- Keeps a charging socket and two battery leads from touching the foil of a pouch cell in a toy-sized quadcopter.
- Datum: lower edge of the exposed part of the cell's upright shoulder face, at mid-width; mm.
- Shoulder face: 17.5 wide, exposed for 3.5 above a protection board, whose top is level with the datum and runs outward.
- Socket: 4 wide, centred, its back 0.4 from the face, from 1.75 up.
- Leads: 1 diameter, rising in front of the face within 5.8 of the middle on each side.
- Main circuit board: 4.65 above the datum.
- 3.7 V; knocks from 1 m falls; the cell swells slightly with age.
- 100,000 needed each year.

Only 0.4 mm lies between socket and foil, so the barrier has to be a film. PET 0.2 mm thick insulates far beyond 3.7 V and leaves 0.2 mm free. It is die cut with an adhesive back and stuck to the cell before the cell goes in.

The strip is 15 mm long, so it covers 7.5 mm each side of the middle and shields the foil from the leads as well as the socket. Its 4 mm height starts at the protection board and stands 0.5 mm above the shoulder's edge, where foil is most easily rubbed through. That still leaves 0.65 mm under the main board. The corners have a 0.5 mm radius, so they are less likely to peel.

The model, in build123d:

```python
"""Insulator, drawn flat: the origin is the centre of its adhesive face, 2 mm above the brief's datum once stuck on; +x then points up and +z away from the foil."""

from build123d import *

FILM_L, FILM_W, FILM_T = 15, 4, 0.2
DIE_R = 0.5
width = FILM_W
length = FILM_L
thickness = FILM_T

with BuildPart() as blank:
    with BuildSketch():
        RectangleRounded(width, length, DIE_R)
    extrude(amount=thickness)

result = blank.part
```
